Two lift rotors sit near each end of a drone's boom. Between their mounting frame and the next frame inboard, one plate on each side of the boom carries the rotors' thrust as shear. Measure from the boom's axis.

- Glued to the outer faces of two square carbon tubes, 12 × 12 mm, centred 46.6 mm above and below the axis; those faces lie 47.8 mm out
- Clear length between the two frames: 259 mm
- Thrust: 800 N up or down, shared by two plates
- Room: at the narrow end the shell's inside is 54 mm out from the axis, with corners of about 9 mm radius
- Foam, 80 mm high, is glued to the plate's outer face and to the shell, and fills the room between them: 2 mm deep at the narrow end, 27 mm at the wide one
- Hot sun on the shell
- Weight at the boom's end counts, so keep it low
- Yearly need: 320

With 400 N of shear in each plate, a solid sheet would be mostly idle, so I cut it as a truss. Three triangular windows leave diagonals 10 mm wide and edges 12 mm wide. A diagonal carries 400 × 103 / 82 = 500 N. In 4 mm plywood that is 12.5 MPa. The diagonals slant at 53°, so the plate must be cut with its face grain at 45° to its length: birch plywood then bears about 20 MPa or more in each of them, but only about 16 MPa with the grain lengthwise. Pressed, a bare diagonal would buckle first. It is 90 mm long between the edges, and with clamped ends and 1000 MPa in bending across the grain it bears only 4π² × 1000 × 53 / 90² = 260 N. The foam holds it straight: even 27 mm deep, at 10 MPa it beds the bar with 10 × 10 / 27 = 3.7 N/mm², which raises this to 2 × √(3.7 × 1000 × 53) = 890 N. A diagonal that bows inward pulls on the foam, so the foam must be glued to the shell as well as to the plate before the rotors run. Corners of 5 mm radius keep cracks from starting in the windows.

The height is a compromise between glue and shell. At 96 mm the plate laps each carbon tube by 7.4 mm. The shear flow is 400 / 93 = 4.3 N/mm, so the glue sees 0.6 MPa. A plate 4 mm taller would touch the shell's rounded corners. At the narrow end the 4 mm thickness stays about 2 mm clear of the shell's flat side, and the plate's corners about 0.9 mm clear of the rounded ones.

The length is 258.8 mm, which leaves 0.1 mm for glue at each frame. It is laser-cut and varnished, but the laps, the ends and the face under the foam stay bare for the glue, and the ends are sanded free of char.

CAD program (build123d, mm):

```python
"""Bay plate. Bonded on the upper and the lower longeron, it takes a rotor pair's thrust from the motor frame to the outer former.
Drawn flat about its own middle, not from the boom's axis: x runs along the boom, y up, z through the thickness."""

from build123d import *

BOND = 0.1  # bond line between each end of the plate and its frame
WEB_PLY = 4
STATION_Y = 1186
ESC_Y = 730
ESC_SCREWS = (133, 34)
FORMER_THICK = 8
MOTOR_FRAME_THICK = 10
PLATE_BOLTS = 55
TRUSS_CHORD = 12
TRUSS_BAR = 10
BAY_PLATE_HIGH = 96
BAY_PANELS = 4


def cut_window(x0, x1, y0, y1, r=0):
    face = Face(Wire.make_polygon([(x0, y0), (x1, y0), (x1, y1), (x0, y1)]))
    return face.fillet_2d(r, face.vertices()) if r else face


def make_plate(outline, cuts, thick):
    with BuildPart() as plate:
        with BuildSketch():
            add(outline)
            for cut in cuts:
                add(cut, mode=Mode.SUBTRACT)
        extrude(amount=thick, dir=(0, 0, 1))
    return plate.part


def truss_windows(high, rows):
    """The triangles between the diagonals of a plate."""
    z = high / 2 - TRUSS_CHORD + TRUSS_BAR / 2
    for nodes in rows:
        points = [(y, z * (-1) ** k) for k, y in enumerate(nodes)]
        for triangle in zip(points, points[1:], points[2:]):
            face = Face(Wire.make_polygon(triangle).offset_2d(-TRUSS_BAR / 2))
            yield face.fillet_2d(5, face.vertices())


BAY = ESC_Y + ESC_SCREWS[0] + FORMER_THICK / 2 + BOND, STATION_Y - PLATE_BOLTS - MOTOR_FRAME_THICK / 2 - BOND  # from the outer former to the motor frame

half = (BAY[1] - BAY[0]) / 2
nodes = [(half - TRUSS_BAR / 2) * (2 * k / BAY_PANELS - 1) for k in range(BAY_PANELS + 1)]

result = make_plate(cut_window(-half, half, -BAY_PLATE_HIGH / 2, BAY_PLATE_HIGH / 2), truss_windows(BAY_PLATE_HIGH, [nodes]), WEB_PLY)
```
